This pinion drives a car's front axle: 300 N m lasting, both ways, up to 6,000 rpm, with 700 N m peaks. Its axis passes the axle squarely, 14 mm beside it. Distances run along it from the axle.

- Ring gear: 41 teeth for a 3.15 reduction, back face 45 mm from the pinion's axis. Teeth lie at radii of 60 to 83.5 mm, spiral 30 degrees, flanks 22 and 18 degrees, cut on a 45 mm radius. Backlash 0.12 mm.
- Differential case: turns within about 50 mm.
- Shim: 85 to 86.5 mm. Head bearing: 30 mm bore, from 86.5 to 105.5. Tail bearing: 28 mm bore, 163 to 182. Between them sits a spacer of 30 mm bore, which the nut collapses to set their preload.
- Input flange: hub from 182 to 228, 28 mm centring land to 187.5, then a 26-tooth spline, module 1, 25 degrees.
- Nut: M20 x 1.5, 11 mm high.

Everything slides on from the input end. We can't generate or lap bevel gears. Make 20,000 a year.

The reduction of 3.15 on a 41-tooth ring gives 13 teeth. With no generator, I calculate each flank as the mate of the ring's and mill it. The flanks fall away by 0.05 mm at toe and heel and 0.025 mm at tip and root, so a small misalignment doesn't load the edges.

It is forged in 16MnCr5, turned, carburised, ground, superfinished and phosphated: a hard skin for sliding teeth over a tough core. The thread is masked from the carbon, as a hard one could crack under the nut's pull.

The head runs from 58 to 85 mm and clears the case by 8 mm. Behind it, apart from undercuts and a neck, the diameters only fall: 30.03 mm head seat, 29.7 shank, 28.01 tail seat, 27.4 spline and M20 thread. So each part passes freely to its own seat. Undercuts where the two bearing seats begin give the grinding wheel room.

A 23.4 mm neck, just under the spline's root, lets the hob run out. It is the weakest round section: 119 MPa of shear at 300 N m and 278 at 700. Fillets of 1.5 mm ease its ends.

The part in CadQuery (millimetres):

```python
"""Pinion."""

from functools import cache
from math import acos, atan2, cos, degrees, hypot, pi, radians, sin, tan
import cadquery as cq

OFFSET = 14
HEAD_BEARING = 30, 72, 20.75, 19, 14, 29  # 31306
TAIL_BEARING = 28, 58, 20.25, 19, 16, 20.5  # 322/28 B
HEAD_R = HEAD_BEARING[0] / 2 + 0.015
TAIL_R = TAIL_BEARING[0] / 2 + 0.005  # a light fit: the cone is pressed on, and the nut draws it the last of the way
HEAD_BACK = 85
RING_TEETH, PINION_TEETH, BACKLASH = 41, 13, 0.12
CROWN, TIP_RELIEF = 0.05, 0.025  # the pinion's flanks fall away by so much at toe and heel, and at tip and root
MEAN_R, MEAN_Z, MEAN_ANGLE, CONE, SPIRAL = 71.5, 25.8, -10, 18.5, 30
CUTTER_R = 45
GAP_W = 5.5
PRESSURE = {1: 22, -1: 18}
TOE = 58
HEEL = 82
HEAD_END = 104.5
SHANK_END = 159
NECK_X = 186.5
SPLINE_X = 196.5
THREAD_X = 224.5
TIP_X = 241
NECK_FILLET = 1.5
TOE_R, HEEL_R, HEAD_BACK_R, SHANK_R, NECK_R, SPLINE_R, THREAD_R, CENTRE_HOLE = 25.5, 33.4, 30, 14.85, 11.7, 13.7, 10, 3
PINION_SPLINE = 26, 25  # teeth of module 1, and a pressure angle that the hob has


def polar(r, angle):
    return r * cos(radians(angle)), r * sin(radians(angle))


def rotated(v, angle):
    """The vector, turned about the z axis."""
    c, s = polar(1, angle)
    return cq.Vector(v.x * c - v.y * s, v.x * s + v.y * c, v.z)


def outline(points):
    """A polygon; a third number rounds that corner."""
    corners = [p[:2] for p in points]
    sketch = cq.Sketch().polygon([*corners, corners[0]])
    for x, y, radius in (p for p in points if len(p) == 3):
        sketch = sketch.reset().vertices(cq.selectors.NearestToPointSelector((x, y, 0))).fillet(radius)
    return sketch.reset()


def turned(points):
    """Revolves (radius, height) points about the z axis."""
    return cq.Workplane("XZ").placeSketch(outline(points)).revolve(360, (0, 0, 0), (0, 1, 0))


def relief(r, z):
    """An undercut for grinding, like DIN 509 E, where a seat of radius r rises from a shoulder at z."""
    return [(r - 0.6, z, 0.6), (r - 0.6, z + 1.2), (r, z + 2.6)]


@cache
def cutter_plane():
    """The face cutter's place in the gap at the mean point, seen from the axle's point nearest the pinion's axis; its z axis points into the ring."""
    mean = cq.Vector(*polar(MEAN_R, MEAN_ANGLE), MEAN_Z)
    outward = cq.Vector(*polar(cos(radians(CONE)), MEAN_ANGLE), sin(radians(CONE)))
    across = cq.Vector(*polar(1, MEAN_ANGLE + 90), 0)
    spoke = outward * sin(radians(SPIRAL)) + across * cos(radians(SPIRAL))
    return cq.Plane(mean - spoke * CUTTER_R, spoke, outward.cross(across))


def blade(side, deep, width=GAP_W):
    """The radius of the cutter's outer (1) or inner (-1) edge, deep under the pitch cone."""
    return CUTTER_R + side * (width / 2 - deep * tan(radians(PRESSURE[side])))


def meshed(side, deep, sweep, ease):
    """Where a point of the ring's flank touches the pinion, in the pinion's coordinates; ease thins the pinion's tooth there."""
    ratio, cutter = RING_TEETH / PINION_TEETH, cutter_plane()
    point = cutter.toWorldCoords((*polar(blade(side, deep, GAP_W - BACKLASH - 2 * ease), sweep), deep))
    normal = cutter.toWorldCoords((*polar(1, sweep), side * tan(radians(PRESSURE[side])))) - cutter.origin
    moment = point.cross(normal)
    lead, swing = atan2(moment.y, moment.x), acos(-(moment.z / ratio + OFFSET * normal.z) / hypot(moment.x, moment.y))
    turn = degrees(min(((way * swing - lead + pi) % (2 * pi) - pi for way in (1, -1)), key=abs))
    x, y, z = rotated(point, turn).toTuple()
    return rotated(cq.Vector(y + OFFSET, z, x), ratio * turn)


def pinion_flank(side, z):
    """A flank of the pinion's first gap in the section at z, from its root to beyond its tip."""
    points, along = [], (z - TOE) / (HEEL - TOE)
    root, tip = -1.05 - 0.6 * along, 3.2 + along
    for k in range(6):
        deep, sweep = root + (tip - root) * k / 5, 0
        ease = CROWN * (2 * along - 1) ** 2 + TIP_RELIEF * (k / 2.25 - 1) ** 2
        while abs(miss := (point := meshed(side, deep, sweep, ease)).z - z) > 1e-8:
            sweep += miss / 0.6
        points.append(rotated(cq.Vector(point.x, point.y, 0), 360 / PINION_TEETH * (side > 0)))
    return points


def pinion_gap():
    sections = []
    for z in range(TOE - 1, HEAD_BACK + 6, 4):
        a, b = pinion_flank(-1, z), pinion_flank(1, z)
        outward = (a[0] + b[0]).normalized()
        dip = outward * (0.9 + 0.9 * sin(radians(3 * (z - TOE)))) * -1
        top = (a[-1] + b[-1]) * 0.5 + outward * 3
        section = cq.Wire.assembleEdges([
            cq.Edge.makeSpline(a[::-1], parameters=[*range(6)]),
            cq.Edge.makeBezier([a[0], a[0] + (b[0] - a[0]) * 0.15 + dip, b[0] + (a[0] - b[0]) * 0.15 + dip, b[0]]),
            cq.Edge.makeSpline(b, parameters=[*range(6)]),
            cq.Edge.makeLine(b[-1], top),
            cq.Edge.makeLine(top, a[-1]),
        ])
        sections.append(section.translate(cq.Vector(0, 0, z)))
    return cq.Solid.makeLoft(sections)


def spline(teeth, pressure, inner, outer, play):
    """The outline of an involute spline; play widens its teeth."""
    def half(r):
        angle = acos(min(1, teeth / 2 * cos(radians(pressure)) / r))
        return degrees((pi / 2 + play) / teeth + tan(radians(pressure)) - tan(angle) + angle) - pressure
    radii = [inner, teeth / 2, outer]
    return [polar(r, 360 * k / teeth + way * half(r)) for k in range(teeth) for way in (-1, 1) for r in radii[::-way]]


pinion = turned([
    (0, TOE), (TOE_R, TOE), (HEEL_R, HEEL), (HEAD_BACK_R, HEAD_BACK), *relief(HEAD_R, HEAD_BACK), (HEAD_R, HEAD_END),
    (SHANK_R, HEAD_END + 1), (SHANK_R, SHANK_END), *relief(TAIL_R, SHANK_END), (TAIL_R, NECK_X - 0.5), (TAIL_R - 0.5, NECK_X),
    (NECK_R, NECK_X, NECK_FILLET), (NECK_R, SPLINE_X + NECK_FILLET, NECK_FILLET), (SPLINE_R, SPLINE_X + NECK_FILLET),
    (SPLINE_R, THREAD_X - 1.5), (THREAD_R, THREAD_X), (THREAD_R, TIP_X - 1), (THREAD_R - 1, TIP_X), (CENTRE_HOLE, TIP_X), (0, TIP_X - CENTRE_HOLE)])

gap = pinion_gap()
gaps = [gap.moved(cq.Location((0, 0, 0), (0, 0, 1), 360 * k / PINION_TEETH)) for k in range(PINION_TEETH)]
pinion = cq.Workplane(obj=pinion.val().cut(*gaps))

spline_gaps = (
    cq.Workplane("XY", origin=(0, 0, SPLINE_X))
    .circle(SPLINE_R + 1)
    .polyline(spline(*PINION_SPLINE, PINION_SPLINE[0] / 2 - 1.25, SPLINE_R + 0.1, 0))
    .close()
    .extrude(THREAD_X - SPLINE_X)
)

result = pinion.cut(spline_gaps)
```
